Each shoulder of a toy robot turns on a hub, which swings the arm through 90 degrees once every 7.7 s; 200,000 are needed a year. Along the shoulder axis, measured from the torso's middle, it runs in an 8.15 mm ABS bearing from x 31.1 to 35.2 and must not pull out through a 13.8 mm hole in the torso wall, whose inner face is at x 39.9. A nylon rocker with a 10.6 mm bore turns it from x 39.6 outward by two dogs, 4 mm wide and 10.6 to 13.6 mm across, which reach back to x 37.6. The arm's wall, with an 8.2 mm hole, lies from x 55.7 to 57.3 and slips at 95 N mm under a disc whose key starts at x 57.6, a spring of 4.8 mm bore, and a washer on a 2.2 x 6.5 mm tapping screw at x 69. A launcher turns on it from x 52.7 to 55.6, in a 10.3 mm bore, and two 0.7 mm lamp wires run along it.

The hub runs against the ABS of bearing and launcher, so it is acetal, which slides well on it; the nylon rocker turns with it. It is moulded in one piece, parted at its flange.

- The inner stub grows to 8.08 mm for the bearing.
- A 17.5 mm flange from x 37.6 to 39.4 cannot pass the hole in the wall. Two notches of 4.1 mm in it take the dogs. At 95 N mm and a mean radius of 6 mm, each dog pushes with 8 N.
- The journal starts at 10.4 mm and narrows by its draft to a shoulder at x 55.7, against which the arm is clamped.
- The 8 mm nose beyond has a flat 3.1 mm from the axis, which keys the disc. The flat starts at x 57.1, which gives the key 0.5 mm of play. If it started at x 57.6, just where the disc's key does, an arm's wall any thinner than 1.6 mm would let the disc stop on the hub, and the spring would no longer clamp the arm.
- The last 9 mm are 4.6 mm thick or less and guide the spring.
- A groove 2 mm wide along the underside carries the wires past rocker and arm.

A core from the inner end and the screw's pilot from the outer end keep the walls between about 1.2 and 3.7 mm and leave a web between them.

The part in CadQuery (millimetres):

```python
"""Shoulder hub. Carries the arm."""

import math
import cadquery as cq

RIB_DRAFT = 0.6
ARM_X = 70
SHOULDER = [(12.8, -14.3), (14, -13), (14.3, 0), (14, 11), (12.7, 13.5)]
SHOULDER_ROOM = [(11.9, -12.7), (12.7, 0), (12.3, 10.5), (11.3, 11.9)]
HUB_D, HUB_NOSE_D, HUB_DOG, LEAD_GROOVE = 10.4, 8, 4, 2  # the last two: widths of the rocker's dogs and of the lamp lead's groove
HUB_X = dict(stub=27.6, flange=37.6, journal=39.4, shoulder=ARM_X + SHOULDER[0][1], nose=60, end=69)
CLUTCH_X = (ARM_X + SHOULDER_ROOM[0][1], 62)


def cuboid(x0, x1, y0, y1, z0, z1):
    return cq.Workplane("XY", origin=(x0, y0, z0)).box(x1 - x0, y1 - y0, z1 - z0, centered=False)


def peg(at, way, d, length, draft=0):
    """A pin or a hole that starts with diameter d; it narrows by the draft, or widens if that is negative."""
    end_radius = d / 2 - length * math.tan(math.radians(draft))
    return cq.Workplane(obj=cq.Solid.makeCone(d / 2, end_radius, length, cq.Vector(*at), cq.Vector(*way)))


def hub_flat():
    """It starts 0.5 before the disc's key, so that the disc stops on the arm's wall and never on the hub."""
    return cuboid(CLUTCH_X[0] - 0.2, 70, -5, 5, 3.1, 6)


def journal_d(x):
    """The hub's journal narrows outward by its draft."""
    return HUB_D - 2 * (x - HUB_X["journal"]) * math.tan(math.radians(RIB_DRAFT))


at = HUB_X
profile = [(at["stub"], 0), (at["stub"], 3.5), (at["stub"] + 0.4, 3.93), (at["flange"], 4.04), (at["flange"], 8.75),
           (at["journal"], 8.75), (at["journal"], HUB_D / 2), (at["shoulder"], journal_d(at["shoulder"]) / 2),
           (at["shoulder"], HUB_NOSE_D / 2), (at["nose"] - 0.3, HUB_NOSE_D / 2 - 0.04), (at["nose"], HUB_NOSE_D / 2 - 0.3),
           (at["nose"], 2.3), (at["end"], 2.2), (at["end"], 0)]
hub = (
    cq.Workplane("XY")
    .polyline(profile)
    .close()
    .revolve(360, (0, 0, 0), (1, 0, 0))
    .rotate((0, 0, 0), (1, 0, 0), 37)
)

# The groove is widest at the nose and narrows towards the flange.
groove_length = at["nose"] - at["flange"] + 0.02
widening = 2 * groove_length * math.tan(math.radians(RIB_DRAFT))
groove = (
    cq.Workplane("ZY", origin=(at["nose"] + 0.01, 0, (-10 - 2.7) / 2))
    .rect(10 - 2.7 + widening, LEAD_GROOVE + widening)
    .extrude(groove_length, taper=RIB_DRAFT)
)
notch = cuboid(at["flange"], at["journal"], HUB_D / 2, 10, -(HUB_DOG + 0.1) / 2, (HUB_DOG + 0.1) / 2)

result = (
    hub
    .cut(peg((at["stub"], 0, 0.6), (1, 0, 0), 4.2, 27, RIB_DRAFT))
    .cut(peg((at["end"], 0, 0), (-1, 0, 0), 1.82, 12, RIB_DRAFT))
    .cut(groove)
    .cut(hub_flat())
    .cut(notch)
    .cut(notch.mirror("XZ"))
)
```
